- Closes the top of a lift mast and hangs a ball screw from it.
- Datum: the mast's top face, centre of its middle port; y is forward.
- Mast: 120 × 40 mm, M8 threads at x = −40, 0 and 40. The outer two have 10.1 mm locating seats, 6 mm deep.
- Screw axis: y = 45. Two bearings, together 28 mm in diameter and 16 mm high, take 680 N downward.
- A motor mount sits on top, with M5 screws on a 47.14 mm square and a 2 mm spigot that clamps the bearings.
- Below, rubber buffers with 5 mm M4 studs at (±42, 58) stop the lift. As they give, a 28 mm ball nut rises up to 3.5 mm above the datum, and screw heads rise past it from y = 81.5 forward.
- Bearing and mast must be in line.
- 60 a year.

Alignment comes first, so one milled aluminium plate holds the bearings, the mast's locating sleeves and the motor threads, all cut in one set-up. The outer M8 holes are reamed to 9.98 mm for pressed hollow dowels, with the screws passing through them.

The height adds up along the screw: 2 mm for the spigot, 16 for the bearings, a 2 mm ledge, and a 4 mm recess below for the rising nut. That makes 24 mm. The ledge looks thin, but at 680 N its shear is 680/(π × 28 × 2) = 3.9 MPa.

Two things are tight in that sum. The nut's 3.5 mm rise would fill a 3.5 mm recess and bring it against the ledge; at 4 mm deep, 0.5 mm stays free. And the 18 mm bore alone leaves the spigot nothing to clamp with: each bearing may be 0.12 mm narrow, so the pair could lie 0.24 mm loose. Shim rings on the upper outer ring, 0.01 to 0.03 mm thicker than the measured gap, go in before the motor mount is screwed down, so that its spigot presses on the bearings as it closes.

The front edge is at y = 78, clear of the screw heads that pass at 81.5. The back is flush with the mast. Buffer threads are blind, 8 mm deep; the motor threads are 14 mm deep. The M8 heads sink into counterbores, so the top stays flat. Seats and threads are masked when the plate is anodised.

The model, in CadQuery:

```python
"""Mast cap. The ball screw hangs from the shoulder of its bore.

z = 0 is the mast's top face. Here y runs backward, and the mast's ports lie at y = 108: the brief's y is 108 less this one.
"""

import cadquery as cq

BOTH = (-1, 1)
UP = 1
DOWN = -1
PITCH = {3: 0.5, 4: 0.7, 5: 0.8, 6: 1, 8: 1.25, 12: 1}  # M12 is the fine thread
CORE = {3: 2.5, 4: 3.3, 5: 4.2, 6: 5, 8: 6.8, 12: 11}
CLEAR = {3: 3.4, 4: 4.5, 5: 5.5, 6: 6.6, 8: 9}
COUNTERBORE = {4: (8, 4.5), 5: (10, 5.5), 8: (14, 8.5)}  # for ISO 4762: diameter, depth
LEAD_IN = 0.5
DOWEL_FIT = 0.02


def square(x, y, centre=(0, 0)):
    """The four corners of a hole pattern, x by y."""
    return [(centre[0] + i * x / 2, centre[1] + j * y / 2) for i in BOTH for j in BOTH]


def row(count, pitch, middle=0):
    return [middle + (k - (count - 1) / 2) * pitch for k in range(count)]


CELL = 40
GUIDE_HEIGHT = 28  # HGR15 with HGH15CA
SADDLE_T = 20
MAST_FACE = CELL + SADDLE_T + GUIDE_HEIGHT
MAST_Y, MAST_W = MAST_FACE + CELL / 2, 3 * CELL
MAST_PORTS = [(x, MAST_Y) for x in row(3, CELL)]
SLEEVE_D = 10
SLEEVE_PORTS, MIDDLE_PORT = MAST_PORTS[::2], MAST_PORTS[1:2]
SCREW_Y = MAST_FACE - 25
MOTOR_HOLES = square(47.14, 47.14, (0, SCREW_Y))
BALL_NUT_D = 28
MAST_CAP_T = 24
MAST_CAP_FRONT = 30
NUT_RECESS_D, NUT_RECESS_DEPTH = BALL_NUT_D + 2, 4  # under the cap: the ball nut rises 3.5 into it while the top buffers give
Z_BUFFERS = [(-42, 50), (42, 50)]
THRUST = (12, 28, 8)
MOUNT_SPIGOT = 2
THRUST_DEPTH = MOUNT_SPIGOT + 2 * THRUST[2]


def tapped(normal, points, size, depth, z=0):
    """Blind threads at their major diameter, drilled 3 pitches deeper, from the face at z that looks UP or DOWN."""
    r, floor = CORE[size] / 2, depth + 3 * PITCH[size]
    profile = [(0, 0), (size / 2, 0), (size / 2, depth), (r, depth), (r, floor), (0, floor + 0.6 * r)]
    bore = (
        cq.Workplane("XZ")
        .polyline([(x, -normal * d) for x, d in profile])
        .close()
        .revolve(360, (0, 0), (0, 1))
        .val()
    )
    return cq.Workplane("XY", origin=(0, 0, z)).pushPoints(points).eachpoint(lambda place: bore.moved(place))


cap = (
    cq.Workplane("XY")
    .center(0, (MAST_CAP_FRONT + MAST_FACE + CELL) / 2)
    .box(MAST_W, MAST_FACE + CELL - MAST_CAP_FRONT, MAST_CAP_T, centered=(True, True, False))
    .edges("|Z")
    .fillet(3)
)
cap = (
    cap.faces(">Z")
    .workplane(origin=(0, 0, 0))
    .pushPoints([(0, SCREW_Y)])
    .cskHole(THRUST[1], THRUST[1] + 2 * LEAD_IN, 90, depth=THRUST_DEPTH)  # shim rings make up for narrow bearings
    .pushPoints([(0, SCREW_Y)])
    .hole(24)
    .pushPoints(MIDDLE_PORT)
    .cboreHole(CLEAR[8], *COUNTERBORE[8])
    .pushPoints(SLEEVE_PORTS)
    .cboreHole(SLEEVE_D - DOWEL_FIT, *COUNTERBORE[8])
)
cap = cap.cut(tapped(UP, MOTOR_HOLES, 5, 14, z=MAST_CAP_T))
cap = cap.cut(cq.Workplane("XY").center(0, SCREW_Y).circle(NUT_RECESS_D / 2).extrude(NUT_RECESS_DEPTH))
cap = cap.cut(tapped(DOWN, Z_BUFFERS, 4, 8))

result = cap
```
